- Upper end of a fuse holder that linemen pull open and push shut with a hookstick.
- Tube: glass-epoxy, 25 mm outside. A notch for a 3 mm cross pin runs across its side, 1.2 mm deep and 16 mm below its upper end. The joint must hold even if an adhesive lets go.
- Fuse link: drops in from above. Its 10 mm sheath passes through, and its 19 mm button, 2.5 mm thick, rests on top.
- Cap: screws on over the button with an M22 x 1.5 thread, in a cavity 13.5 mm deep whose last 3 mm have no thread. It must clamp the button before it meets anything else.
- Hookstick: 13 mm prong with a 19 mm knob, entering from the side, in front of the tube. It pulls forwards with up to 200 N.
- Carries no steady current beyond the button's seat. Outdoors.
- 20,000 needed yearly.

A pull ring standing well clear of a threaded socket would be wasteful to mill, so it is sand cast in aluminium bronze with the ring in one piece. The neck is then turned and the socket bored.

The socket is 30 mm deep and 25.25 mm wide for a bonded tube, with a wall of 2.9 mm. A 3 mm cross pin beside the bore reaches 1 mm into the tube's notch and so backs up the bond, and a boss gives it metal.

The neck is 12 mm long. With the 2.5 mm button on top, the 13.5 mm deep cap stops 1 mm above the shoulder, so it always clamps the button first. A 3 mm relief at the neck's root lets the thread run out. The 13 mm bore passes the sheath and leaves a ring-shaped seat under the button.

The pull ring has a 33 mm opening, easy to hit with a 19 mm knob from the ground. Its 6 mm section sees 200 × 19.5 / π / 21.2 mm³ = 59 MPa. A 3 mm web with ribbed edges joins it to the socket.

CAD program (build123d, mm):

```python
"""Top ferrule."""

from build123d import *

DRAFT = 1
STOCK = 2
FERRULE_D = 31
FERRULE_BORE = 25.25
TOP_FERRULE_L = 36
TOP_SOCKET = 30
TOP_PIN_Z = 14
THREAD_D = 22
NECK_L = 12
NECK_BORE = 13
RELIEF_D = 19.6
RELIEF_W = 3
RING_AT, RING_R, RING_WIRE = (51.5, 1), 19.5, 6
CROSS_PIN_D, CROSS_PIN_L, CROSS_PIN_AT, PIN_BOSS_D = 3, 30, 13, 8
UP = (Align.CENTER, Align.CENTER, Align.MIN)
DOWN = (Align.CENTER, Align.CENTER, Align.MAX)


def outline(*corners):
    """Sketch feature: a polygon from (x, y, corner radius)."""
    with BuildLine() as rim:
        FilletPolyline([c[:2] for c in corners], radius=[c[2] for c in corners], close=True)
    make_face(rim.edges())


def drafted(width, draft=DRAFT, mode=Mode.ADD, parting=Plane.XZ):
    """Extrudes the sketch to both sides of its parting plane."""
    half = extrude(amount=width / 2, taper=draft, mode=Mode.PRIVATE)
    add(half + half.mirror(parting), mode=mode)


def top_ferrule_casting():
    x, z = RING_AT
    with BuildPart() as boss:  # for the cross pin
        with BuildSketch(Plane.XZ), Locations((0, TOP_PIN_Z)):
            Rectangle(CROSS_PIN_L, PIN_BOSS_D + 1)
        extrude(amount=CROSS_PIN_AT + PIN_BOSS_D / 2, taper=2 * DRAFT)
        fillet(boss.edges().filter_by(Axis.X).group_by(Axis.Y)[0], PIN_BOSS_D / 2 - 0.5)
    with BuildPart() as casting:
        with BuildSketch(Plane.XZ):
            outline((0, -2 * STOCK, 0), (FERRULE_D / 2, -2 * STOCK, 7), (FERRULE_D / 2, TOP_FERRULE_L + STOCK, 4),
                    (THREAD_D / 2 + STOCK, TOP_FERRULE_L + 2 * STOCK, 2), (THREAD_D / 2 + STOCK, 2 * TOP_FERRULE_L, 0), (0, 2 * TOP_FERRULE_L, 0))
        revolve(axis=Axis.Z)
        with BuildSketch(Plane.XZ), Locations((0, -STOCK)):
            Rectangle(2 * FERRULE_D, TOP_FERRULE_L + NECK_L + 2 * STOCK, align=(Align.CENTER, Align.MIN))
        drafted(FERRULE_D + 2, mode=Mode.INTERSECT)
        with BuildSketch(Plane.XZ):  # web
            Polygon((12, 2), (x - RING_R, 2), (x - RING_R + 3, 12.5), (12, 35), align=None)
        drafted(3)
        with BuildSketch(Plane.XZ):  # ribs along the web's edges
            SlotArc(Edge.make_line((12, 3.5), (x - RING_R - 1, 3.5)), 4)
            SlotArc(Edge.make_line((12, 34), (x - RING_R + 2.5, 12.5)), 4)
        drafted(4.6, 10)
        with Locations(Plane.XZ * Pos(x, z)):  # pull ring for a hookstick
            Torus(RING_R, RING_WIRE / 2)
        add(boss.part)
    return casting.part


shoulder, top = TOP_FERRULE_L, TOP_FERRULE_L + NECK_L
with BuildPart() as ferrule:
    add(top_ferrule_casting())
    with BuildSketch(Plane.XZ):  # threaded neck, its relief, and the seat for the link's button
        Polygon((FERRULE_D, shoulder), (FERRULE_D, 2 * top), (0, 2 * top), (0, top), (THREAD_D / 2 - 1, top), (THREAD_D / 2, top - 1),
                (THREAD_D / 2, shoulder + RELIEF_W), (RELIEF_D / 2, shoulder + RELIEF_W), (RELIEF_D / 2, shoulder), align=None)
    revolve(axis=Axis.Z, mode=Mode.SUBTRACT)
    Cylinder(FERRULE_D / 2 + 1, 2 * STOCK, align=DOWN, mode=Mode.SUBTRACT)
    Cylinder(FERRULE_BORE / 2, TOP_SOCKET, align=UP, mode=Mode.SUBTRACT)
    Hole(NECK_BORE / 2)
    with Locations(Plane.YZ * Pos(-CROSS_PIN_AT, TOP_PIN_Z)):
        Hole(CROSS_PIN_D / 2)

result = ferrule.part
```
